- A drone's battery hatch is a thin formed lid with one screw, at its tail end. This part goes inside the lid, stiffens it and holds its front down.
- Datum: centre of the deck's opening, on the deck's upper face; x toward the tail.
- Opening: 262 x 166 mm, corners R14, in a deck 1.6 mm thick.
- Lid: flat inner face at +5.2 mm. To open, it may slide 5 mm toward the tail, then lift.
- Foam seal outside the opening: pushes the lid up with about 17 N in all.
- Battery straps below: tops at -4.5 mm, out to 82 mm each side. Packs may swell.
- -20 to 50 °C, outdoors.
- Yearly need: 150.

With a screw only at the tail, the front needs a hook. I print a closed frame in ASA with a tongue on its front; it is built on its flat glued face, with supports only under the tongue.

The frame is 255.8 x 164.8 mm with ribs 5 mm wide. It clears the opening by 0.6 mm at front and sides, and by 5.6 mm at the tail, which is the room for the slide.

The tongue is 100 mm wide and reaches 4 mm under the deck, 0.2 mm below it, so a 5 mm slide frees it. Its nose is slanted to find the edge.

The end ribs are 9 mm deep. The side ribs are only 6 mm deep and so stay 3.5 mm above the straps; at 9 mm they would leave 0.5 mm for swollen packs.

CAD program (FreeCAD, mm):

```python
"""Hatch frame. Stiffens the hatch against its gasket and hooks under the opening's front.
The origin is over the opening's centre, on the glued face, 5 mm above the deck's upper face."""

import FreeCAD as App
import Part
from FreeCAD import Vector

WALL = 1.6
DECK_Z = 371
OPENING = (262, 166, 14)
GLUE_GAP = 0.2
HATCH_H = 6.5
HATCH_WALL = 1.8
HATCH_Z = DECK_Z + 0.5
HATCH_INSIDE = HATCH_Z + HATCH_H - HATCH_WALL
HATCH_RIB, SIDE_RIB, HATCH_PLAY, HATCH_SLIDE, TONGUE_W, TONGUE_LAP = (5, 9), 6, 0.6, 5, 100, 4

(length, width, corner), (rib, depth) = OPENING, HATCH_RIB
front, drop = -length / 2, HATCH_INSIDE - GLUE_GAP - (DECK_Z - WALL) + 0.2


def rounded_block(inset):
    block = Part.makeBox(length - HATCH_SLIDE - 2 * inset, width - 2 * inset, depth,
                         Vector(front + inset, -width / 2 + inset, -depth))
    uprights = [e for e in block.Edges if e.BoundBox.ZLength > depth / 2]
    return block.makeFillet(corner - inset, uprights)


frame = rounded_block(HATCH_PLAY).cut(rounded_block(HATCH_PLAY + rib))

# room for swollen packs and their straps
frame = frame.cut(Part.makeBox(length - HATCH_SLIDE - 2 * corner, width, depth,
                               Vector(front + corner, -width / 2, -SIDE_RIB - depth)))

points = [(front + rib, -drop), (front + 1.5 - TONGUE_LAP, -drop), (front - TONGUE_LAP, -drop - 1),
          (front - TONGUE_LAP, -depth), (front + rib, -depth)]
profile = Part.makePolygon([Vector(x, -TONGUE_W / 2, z) for x, z in points + points[:1]])
tongue = Part.Face(profile).extrude(Vector(0, TONGUE_W, 0))
frame = frame.fuse(tongue).removeSplitter()

result = frame
Part.show(result)
```
